- Lets the light of two LEDs out through the underside of a drone's arm, so that the pilot can see which way it faces.
- Datum: inside face of the arm cover's floor, at the middle of its window.
- The window is 12 x 4.4 mm with 1.5 mm corners, through a floor 1.3 mm thick.
- The LED board lies parallel to the floor, 3.0 mm above it, with the LEDs facing down. It is screwed in place after the lens.
- Free room on the floor: 8.9 mm across the arm; a screw boss begins 8.8 mm from the middle along it.
- The outside should be flush, as the arm folds against other parts.
- Sun, dust, grit and 0 to 40 °C.
- 240,000 a year.

The board can hold the lens down, so the lens needs no screw, clip or glue. I make it as high as the gap: a body 3.0 mm tall, trapped between floor and board.

Clear polycarbonate passes the light and stands knocks from grit better than brittle acrylic. It is moulded open and shut, parted under the flange.

The nose is 11.8 x 4.2 mm, which leaves 0.1 mm a side in the window, and it is 1.3 mm deep, so it ends flush. Above it the body widens to 14.2 x 6.4 mm. That gives a ledge of about 1 mm all round, and the lens cannot fall out.

A hollow of 11.6 x 4 mm, open to the board, makes room for the LEDs. It leaves a front 1.9 mm thick and walls of about 1.2 mm that carry the board's pressure past the LEDs.

The model, in FreeCAD:

```python
"""Lamp lens, nose down. The inside face of the cover's floor, the brief's datum, is at z = -4.8."""

import math
import FreeCAD as App
import Part
from FreeCAD import Vector

COVER_UNDER = -6.1
COVER_T = 1.3
LENS = (12, 4.4)
LAMP_Z = -1.8


def outline(length, width, r, z):
    """The wire of a centred rectangle with round corners."""
    x, y = length / 2 - r, width / 2 - r
    centres = [(x, y), (-x, y), (-x, -y), (x, -y)]
    arcs = [
        Part.makeCircle(r, Vector(cx, cy, z), Vector(0, 0, 1), 90 * k, 90 * (k + 1))
        for k, (cx, cy) in enumerate(centres)
    ]
    edges = []
    for k, arc in enumerate(arcs):
        edges.append(Part.makeLine(arcs[k - 1].Vertexes[-1].Point, arc.Vertexes[0].Point))
        edges.append(arc)
    return Part.Wire(edges)


def pad(length, width, r, z0, z1, draft=1):
    """An outline raised from z0 to z1, narrowing by its draft."""
    base = outline(length, width, r, z0)
    if draft:
        d = abs(z1 - z0) * math.tan(math.radians(draft))
        return Part.makeLoft([base, outline(length - 2 * d, width - 2 * d, r - d, z1)], True, True)
    return Part.Face(base).extrude(Vector(0, 0, z1 - z0))


floor = COVER_UNDER + COVER_T
lens = pad(LENS[0] - 0.2, LENS[1] - 0.2, 1.4, floor, COVER_UNDER, 0)
lens = lens.fuse(pad(LENS[0] + 2.2, LENS[1] + 2, 2, floor, LAMP_Z)).removeSplitter()
lens = lens.cut(pad(LENS[0] - 0.4, LENS[1] - 0.4, 1, LAMP_Z, floor + 0.6, 2))

result = lens
Part.show(result)
```
